This is the wheel body of a light indoor robot, under a rubber tyre 25 mm wide whose two edges are 2.4 mm thick and have a free bore of 50.9 mm, with a hollow between them. It goes by hand onto a moulded shaft of 5.4 mm with 3.7 mm flats, 8 mm long, which over that length tapers by 0.55° a side to 5.25 and 3.55 mm at its tip; with z = 0 at the tyre's inner side, the flats start at a shoulder at z = -4.3, and screw heads at 22 mm radius reach up to z = -0.5. Each wheel carries 2.5 N and up to 80 N mm of drive, looks matter on the outer side, and 40,000 a year are wanted.

A spoked shape at this number is a moulding, and yellow ABS gives colour without paint. The barrel is 25 mm wide and 1.2 mm thick at its inner edge. Its seats are 52 mm across, so the tyre is stretched by 1.1 mm, about 2 percent. Between them the barrel rises to 53.4 mm; this band stands between the tyre's edges and keeps them from walking sideways. The mould parts in the middle of the band, where the tyre hides the line.

Five spokes lie near the outer face. They are hollow behind with 1.2 mm walls, so that they don't sink as they cool. Between them the inner face of the barrel's outer edge lies at 24.6 mm radius at the front and 24.3 mm at its foot, which leaves 1.4 to 2.3 mm of wall, and about 2.4 mm at the spokes' ends. With this face at 23.1 and 22.5 mm the edge would be solid, 2.9 mm thick at the front and 4 mm at its foot, and likely to sink where it shows. The inner side stays open and clears the screw heads.

The hub is 8.6 mm across and starts at z = -4.3, on the shaft's shoulder. The flats drive it with 0.1 mm of play, and six crush ribs grip only the shaft's tip, so the wheel still comes off by hand.

CAD program (FreeCAD, mm):

```python
"""Rim."""

import math

import FreeCAD as App
import Part
from FreeCAD import Vector

GEARBOX_Y = 26.4
DRAFT, PIN_DRAFT, SHUT_OFF_DRAFT = 1, 0.55, 3
SEAT = 0.1
RIB_R = 0.4
RIB_RAMP = 0.8
RIB_PITCH = 2.4
HUB_CRUSH, HUB_GRIP_L = 0.1, 1.6  # the wheel grips the shaft's tip only, and goes on and off with about 35 N
SHAFT_D = 5.4
SHAFT_FLATS = 3.7
SHAFT_L = 37
FLAT_L = 8
LEAD_IN = 0.3
WHEEL_W = 25
WHEEL_Y = 41.2
RIM_R, RIM_WALL, BAND_H, BEAD_W = 26, 1.2, 0.7, 2.4
LIP_R, LEDGE_R, LEDGE_Z, LEDGE_T = 24.6, 20.5, 20, 1.4  # the lip is thin, so that it doesn't sink where it shows
SPOKES, SPOKE_FACE_Z, SPOKE_BACK_Z, SPOKE_TIP_W, SPOKE_VALLEY_R, SPOKE_FILLET, SPOKE_EDGE_R = 5, 23.4, 16, 5.6, 11, 3, 0.6
DISH_R, DISH_FLOOR_Z, CAP_D, CAP_Z, DIMPLE_R, DIMPLE_D, HUB_D = 8.7, 19.8, 9.4, 20.8, 15, 1.2, 8.6
FLAT_Z = SHAFT_L / 2 - FLAT_L
HUB_Z = GEARBOX_Y + FLAT_Z - WHEEL_Y
Z_AXIS = Vector(0, 0, 1)


def polar(radius, degrees, z=0):
    return Vector(radius * math.cos(math.radians(degrees)), radius * math.sin(math.radians(degrees)), z)


def lean(height, degrees=DRAFT):
    """How far a drafted face leans over that height."""
    return height * math.tan(math.radians(degrees))


def revolved(points):
    """The solid whose half section has these corners, as (radius, z)."""
    corners = [Vector(r, 0, z) for r, z in points]
    return Part.Face(Part.makePolygon(corners + corners[:1])).revolve(Vector(0, 0, 0), Z_AXIS, 360)


def two_flats(diameter, flats, length, taper):
    """A round pin with two flats, from z = 0 up, that gets thinner by the taper."""
    inset = lean(length, taper)
    # the cone's seam is turned to where a flat cuts it off
    pin = Part.makeCone(diameter / 2, diameter / 2 - inset, length).rotated(Vector(0, 0, 0), Z_AXIS, 90)
    corners = [(-flats / 2, 0), (flats / 2, 0), (flats / 2 - inset, length), (inset - flats / 2, length)]
    corners = [Vector(-diameter, y, z) for y, z in corners]
    slab = Part.Face(Part.makePolygon(corners + corners[:1])).extrude(Vector(2 * diameter, 0, 0))
    return pin.common(slab)


def crush_rib(start, length, taper):
    """A round rib for a socket whose mouth is at z = 0. A ramp leads up to its full height, which it has from start on."""
    foot = start - RIB_RAMP
    return revolved([(0, foot), (RIB_R / 2, foot), (RIB_R + lean(start, taper), start), (RIB_R + lean(length, taper), length), (0, length)])


def shaft_socket(length):
    """The room in a hub for the TT output shaft, from its mouth at z = 0: a lead-in, a slip fit whose flats drive, and six crush ribs at the shaft's tip."""
    rib = crush_rib(FLAT_L - LEAD_IN - HUB_GRIP_L, length, PIN_DRAFT)
    hub = Part.makeCylinder(SHAFT_D, length)
    hub = hub.cut(two_flats(SHAFT_D + SEAT, SHAFT_FLATS + SEAT, length, PIN_DRAFT)).removeSplitter()
    mouth = [e for e in hub.Edges if e.BoundBox.ZMax < 0.01 and e.Length < 2 * SHAFT_D]
    hub = hub.makeChamfer(LEAD_IN, mouth)
    x, y = RIB_PITCH / 2, (SHAFT_FLATS - HUB_CRUSH) / 2 + RIB_R
    places = [(-x, -y), (-x, y), (x, -y), (x, y)]
    x = (SHAFT_D - HUB_CRUSH) / 2 + RIB_R
    places += [(-x, 0), (x, 0)]
    hub = hub.fuse([rib.translated(Vector(x, y, 0)) for x, y in places]).removeSplitter()
    return Part.makeCylinder(SHAFT_D - LEAD_IN, length).cut(hub)


def star(inset, z):
    """The outline of the five spokes at height z, one on +x, inset from their back edge."""
    # the tips reach so far into the barrel that their ends are buried in it
    tip, half = RIM_R - RIM_WALL / 3, 180 / SPOKES
    valley = polar(SPOKE_VALLEY_R, half)
    slope = math.atan2(valley.y - SPOKE_TIP_W / 2, tip - valley.x)
    normal = 90 - math.degrees(slope)
    x = tip - inset
    y = SPOKE_TIP_W / 2 + inset * math.tan(slope) - inset / math.cos(slope)
    # the valley's fillet keeps its centre, whatever the inset
    centre_r = SPOKE_VALLEY_R + SPOKE_FILLET / math.cos(math.radians(normal - half))
    centre, radius = polar(centre_r, half, z), SPOKE_FILLET + inset
    points = [
        Vector(x, -y, z),
        Vector(x, y, z),
        centre - polar(radius, normal),
        polar(centre_r - radius, half, z),
        centre - polar(radius, 2 * half - normal),
        App.Rotation(Z_AXIS, 2 * half).multVec(Vector(x, -y, z)),
    ]
    edges = []
    for k in range(SPOKES):
        turn = App.Rotation(Z_AXIS, 2 * half * k)
        a, b, c, d, e, f = [turn.multVec(p) for p in points]
        edges += [
            Part.LineSegment(a, b).toShape(),
            Part.LineSegment(b, c).toShape(),
            Part.Arc(c, d, e).toShape(),
            Part.LineSegment(e, f).toShape(),
        ]
    return Part.Wire(edges)


def drafted_star(inset, top):
    """The spokes as a solid from their back edge up to the top, with drafted sides."""
    outlines = [star(inset, SPOKE_BACK_Z), star(inset + lean(top - SPOKE_BACK_Z, SHUT_OFF_DRAFT), top)]
    return Part.makeLoft(outlines, True, True)


def spoke_hollow(wall):
    """The room that leaves the spokes and the centre dish as a shell, open behind."""
    hollow = drafted_star(wall, SPOKE_FACE_Z - wall)
    floor = DISH_FLOOR_Z - wall
    dish = revolved([(0, floor), (CAP_D / 2 + RIM_WALL + wall, floor), (DISH_R + 1.5 * wall, SPOKE_FACE_Z), (0, SPOKE_FACE_Z)])
    return hollow.cut(dish)


def rim_profile():
    """The barrel's section as (radius, z): its outside, from the inner face to the outer, and its front, from the lip to the ledge."""
    seat, band = RIM_R - lean(BEAD_W), RIM_R + BAND_H
    outside = [(seat, 0), (RIM_R, BEAD_W), (band - lean(WHEEL_W / 2 - BEAD_W), BEAD_W + BAND_H / 2), (band, WHEEL_W / 2)]
    outside += [(r, WHEEL_W - z) for r, z in reversed(outside[:-1])]
    front = [(LIP_R + LEAD_IN, WHEEL_W), (LIP_R, WHEEL_W - 2 * LEAD_IN), (LIP_R - LEAD_IN, LEDGE_Z), (LEDGE_R, LEDGE_Z)]
    return outside, front


def dish_room():
    """The room in front of the centre dish and its cap."""
    floor, edge = Vector(CAP_D / 2 + RIM_WALL, 0, DISH_FLOOR_Z), Vector(DISH_R, 0, SPOKE_FACE_Z)
    line = Part.makePolygon([
        edge,
        Vector(0, 0, SPOKE_FACE_Z),
        Vector(0, 0, CAP_Z),
        Vector(CAP_D / 2 - LEAD_IN, 0, CAP_Z),
        Vector(CAP_D / 2, 0, DISH_FLOOR_Z),
        floor,
    ])
    chord = edge - floor
    sagitta = DISH_R - math.sqrt(DISH_R**2 - (chord.Length / 2) ** 2)
    outward = chord.cross(Vector(0, -1, 0)).normalize()
    bowl = Part.Arc(floor, (floor + edge) * 0.5 + outward * sagitta, edge).toShape()
    return Part.Face(Part.Wire(line.Edges + [bowl])).revolve(Vector(0, 0, 0), Z_AXIS, 360)


outside, front = rim_profile()
behind, inside = LEDGE_Z - LEDGE_T, RIM_R - RIM_WALL

rim = drafted_star(0, SPOKE_FACE_Z)
face_edges = [
    e for e in rim.Edges
    if e.CenterOfMass.z > SPOKE_FACE_Z - 0.01 and math.hypot(e.CenterOfMass.x, e.CenterOfMass.y) < LIP_R
]
rim = rim.makeFillet(SPOKE_EDGE_R, face_edges)

# behind the ledge the spokes stop short of the barrel
ledge = (LEDGE_R - lean(LEDGE_T, SHUT_OFF_DRAFT), behind)
rim = rim.cut(revolved([ledge, (LEDGE_R - lean(LEDGE_Z, SHUT_OFF_DRAFT), 0), (RIM_R, 0), (RIM_R, behind)]))

corner = (inside - lean(behind), behind)
barrel = revolved([*outside, *front, ledge, corner, (inside, 0)])
inner_corners = [Vector(r, 0, z) for r, z in (corner, front[-2])]
barrel = barrel.makeFillet(RIM_WALL / 2, [
    e for e in barrel.Edges
    if len(e.Vertexes) == 1 and any(e.Vertexes[0].Point.distanceToPoint(p) < 0.01 for p in inner_corners)
])
rim = rim.fuse(barrel).removeSplitter()
rim = rim.cut(spoke_hollow(RIM_WALL))

hub_l = DISH_FLOOR_Z - HUB_Z
hub = Part.makeCone(HUB_D / 2, HUB_D / 2 + lean(hub_l, PIN_DRAFT), hub_l, Vector(0, 0, HUB_Z))
rim = rim.fuse(hub).removeSplitter()

# centre dish with its cap, and a dimple on each spoke
rim = rim.cut(dish_room()).removeSplitter()
dish_edges = [
    e for e in rim.Edges
    if abs(e.CenterOfMass.z - SPOKE_FACE_Z) < 0.01
    and all(abs(math.hypot(v.X, v.Y) - DISH_R) < 0.01 for v in e.Vertexes)
]
rim = rim.makeFillet(SPOKE_EDGE_R, dish_edges)
dimples = [
    Part.makeCone(DIMPLE_D / 2, DIMPLE_D / 2 - lean(LEAD_IN, 30), LEAD_IN, polar(DIMPLE_R, 360 / SPOKES * k, SPOKE_FACE_Z), Vector(0, 0, -1))
    for k in range(SPOKES)
]
rim = rim.cut(dimples)

# socket for the TT output shaft, cored on up to the cap
rim = rim.cut(shaft_socket(DISH_FLOOR_Z - RIM_WALL / 2 - HUB_Z).translated(Vector(0, 0, HUB_Z)))

result = rim.removeSplitter()
Part.show(result)
```
